The size of this pipe wrench is set by a ring nut, turned with the thumb of the hand that holds it. Datum is the housing's crowned bearing face, with x along the shank.

The shank is a flat steel bar, 17 mm thick. Only its two edges are threaded, 1 1/4-5 Acme, with a root diameter of 26.2 mm and crests ground to 31.0 mm across. It rocks 3° each way and the nut must tilt with it. Two lugs stand behind the nut at x = 31. The handle passes 24 mm from the axis at the bearing face and further off behind it. The housing is 42 mm wide, and the thumb must reach past it from either side.

Under the heaviest pull the shank loads the nut with 20 kN toward the housing. Grit and rain are normal, and users screw the shank out to clean it. Build quantity is 6,000 a year.

A round part with an inside thread is lathe work, so I turn it from C45 bar, thread it in a second chucking, then harden, temper and blacken it.

The outside is 44 mm, which puts the rim 1 mm proud of the housing on each side and keeps it inside the 24 mm to the handle. Two bands for knurling, with a shallow cove between them, give a wet thumb its hold.

The width is 25.4 mm, five full pitches, to share the 20 kN, because the flat shank touches the thread only along its two edges. That leaves between 5 and 6 mm in front of the lugs, room to tilt with the shank.

The thread is loose on purpose: the bore is 26.9 mm over the shank's 26.2 mm root, and the groove is cut to 32.3 mm. Grit has somewhere to go. Both ends open to 33 mm, so the shank finds the thread easily after cleaning.

CAD program (CadQuery, mm):

```python
"""Nut, with x = 0 at its front face, which is drawn NUT_X behind the housing's bearing face."""

import math
import cadquery as cq

LEAD = 5.08
FLANKS = 29
ROOT_FLAT = 1.9
THREAD_START = -23
NUT_X, NUT_D, NUT_W, NUT_CHAMFER = 5, 44, 25.4, 1
COVE_R, COVE_DEPTH = 4, 1.2
NUT_BORE, NUT_ROOT_D, ENTRY_D, ENTRY_DEPTH = 26.9, 32.3, 33, 1.5
NUT_THREAD_START = (THREAD_START + LEAD / 2 - NUT_X) % LEAD - 2 * LEAD


def tan(angle):
    return math.tan(math.radians(angle))


def thread_groove(root_d, mouth_d):
    """One turn of the Acme groove about x, starting on the +z side."""
    half = ROOT_FLAT / 2 + abs(mouth_d - root_d) / 2 * tan(FLANKS / 2)
    path = cq.Workplane(obj=cq.Wire.makeHelix(LEAD, LEAD, root_d / 2))
    groove = (
        cq.Workplane("XZ")
        .polyline([(root_d / 2, -ROOT_FLAT / 2), (mouth_d / 2, -half), (mouth_d / 2, half), (root_d / 2, ROOT_FLAT / 2)])
        .close()
        .sweep(path, isFrenet=True)
    )
    return groove.val().moved(cq.Location(cq.Plane((0, 0, 0), xDir=(0, 0, 1), normal=(1, 0, 0))))


r = NUT_D / 2
end = [(ENTRY_DEPTH, NUT_BORE / 2), (0, ENTRY_D / 2), (0, r - NUT_CHAMFER), (NUT_CHAMFER, r)]
groove = thread_groove(NUT_ROOT_D, NUT_BORE - 1)

# cove between two bands, whose knurl is not drawn
cove = (
    cq.Workplane("XY")
    .moveTo(NUT_W / 2, r - COVE_DEPTH + COVE_R)
    .circle(COVE_R)
    .revolve(360, (0, 0, 0), (1, 0, 0))
)
nut = (
    cq.Workplane("XY")
    .polyline(end + [(NUT_W - x, y) for x, y in reversed(end)])
    .close()
    .revolve(360, (0, 0, 0), (1, 0, 0))
    .cut(cove)
)
turns = [
    groove.moved(cq.Location((NUT_THREAD_START + k * LEAD, 0, 0)))
    for k in range(round(NUT_W / LEAD) + 2)
]

result = cq.Workplane(obj=nut.val().cut(*turns).clean())
```
